- Holds one 1.8 kg drone battery upright in a deck opening; the battery is changed by hand after every flight.
- Datum: centre of the battery's base, z up.
- Battery: 66 (x) × 84 (y) × 196 mm. Its ±y faces have latch grooves 26 mm wide and 2.8 mm deep, from z = 132 to 141. Its +x face has a central keyway 8 mm wide and 3 mm deep, up to z = 132. It must go in only this way round.
- Deck: top face at z = 118.5. The opening is 71 mm wide and ends at y = +46, or at +49 within 13 mm of the centre line. M3 nuts sit at x = ±24, y = 52.
- A lower deck at z = 79 leaves 71 × 89 mm.
- Load: 41 N downward at full thrust once the drone has dropped its parcel, plus landing shocks.
- Outdoors, light rain.
- 200 a year.

The battery should drop in, click and come out without tools, so the latch belongs to the tray itself. Nylon powder printing in PA12 gives a springy finger and thin walls without a tool, which suits 200 a year.

The pocket is 67 × 85 mm, 0.5 mm clear all round, with 1.5 mm walls and a 2 mm floor. A 3 mm flange hangs it on the deck, so the screws only keep it down. Large side windows and a 48 mm floor hole save mass and let water out.

The finger is 20 mm wide and 3 mm thick. Its barb reaches 2.1 mm into the groove. With 42 mm free below the barb, the strain is 3 × 3 × 2.1 / (2 × 42²) = 0.5%, easy for PA12. The barb slopes on top so the battery pushes it aside, and is flat below so it holds. The finger's flared top is the thumb tab.

A 6 mm wide rib stands 3 mm into the pocket on the +x side and blocks a battery turned round.

The model, in FreeCAD:

```python
"""Mirrored battery tray."""

import FreeCAD as App
import Part
from FreeCAD import Vector

ARM_Z = 430  # plane of the arms above the floor
DECK_T = 1.5
DECK_GAP = 38
ROOF_Z = ARM_Z + DECK_GAP / 2
TOP_Z = ROOF_Z + DECK_T
PACK = (66, 84, 196)
PACK_Z = 332
PACK_GROOVE = 132
FINGER_T = 3
BARB = 2.6
PACK_KEY = (3, 6)  # a rib in the tray lets the pack in only with its keyway toward +x
TRAY_WALL, TRAY_PLAY, TRAY_SCREWS = 1.5, 0.5, [(-24, 52), (24, 52)]
M3_CLEAR = 3.4
X, Y, Z = Vector(1, 0, 0), Vector(0, 1, 0), Vector(0, 0, 1)


def rounded_box(size, centre, r, axis=Z):
    """A box about its centre, with the edges along the axis rounded."""
    box = Part.makeBox(*size, Vector(*centre) - Vector(*size) / 2)
    edges = [e for e in box.Edges if abs(e.tangentAt(e.FirstParameter).dot(axis)) > 0.99]
    return box.makeFillet(r, edges)


def holes(places, d, depth):
    return [Part.makeCylinder(d / 2, depth, Vector(x, y, z - depth)) for x, y, z in places]


TRAY_X, TRAY_Y = (PACK[k] / 2 + TRAY_PLAY + TRAY_WALL for k in (0, 1))
inboard = 1

top = TOP_Z - PACK_Z
tray = rounded_box((2 * TRAY_X, 2 * TRAY_Y, top + 5), (0, 0, (top + 1) / 2), 6)
flange = rounded_box((2 * TRAY_X + 7, 2 * TRAY_Y + 12, 3), (0, 7, top + 1.5), 5)
tray = tray.fuse(flange).removeSplitter()

inner_x, inner_y = TRAY_X - TRAY_WALL, TRAY_Y - TRAY_WALL
tray = tray.cut(rounded_box((2 * inner_x, 2 * inner_y, top + 3), (0, 0, (top + 3) / 2), 4.5))
rim = [
    e for e in tray.Edges
    if abs(e.BoundBox.ZMin - (top + 3)) < 0.01
    and abs(e.BoundBox.ZMax - (top + 3)) < 0.01
    and abs(e.CenterOfMass.x) < inner_x + 0.1
    and abs(e.CenterOfMass.y) < inner_y + 0.1
]
tray = tray.makeChamfer(0.6, rim)

cuts = [rounded_box((100, 60, 44), (0, 0, z), 10, X) for z in (34, 88)]
cuts.append(rounded_box((42, 100, 60), (0, 0, 42), 10, Y))
cuts += holes([(0, 0, 0)], 48, 2)
cuts.append(Part.makeBox(24, 20, 40, Vector(-12, TRAY_Y + 6 - 10, top - 28)))
cuts += holes([(x, y, top + 3) for x, y in TRAY_SCREWS], M3_CLEAR, 3)
tray = tray.cut(cuts)

# sprung finger with a barb
root = top - PACK_GROOVE - 36
finger = [(0, root), (FINGER_T, root), (FINGER_T, 8), (FINGER_T + 4, 16), (4, 16), (0, 8), (-BARB, 1.5), (-BARB, 0.5), (0, 0.5)]
points = [Vector(-10, inner_y + y, PACK_GROOVE + z) for y, z in finger]
finger = Part.Face(Part.makePolygon(points + points[:1])).extrude(Vector(20, 0, 0))

key_x = min(inboard * (inner_x + 0.5), inboard * (inner_x - PACK_KEY[0]))
key = Part.makeBox(PACK_KEY[0] + 0.5, PACK_KEY[1], 10, Vector(key_x, -PACK_KEY[1] / 2, top - 8))

result = tray.multiFuse([finger, key]).removeSplitter()
Part.show(result)
```
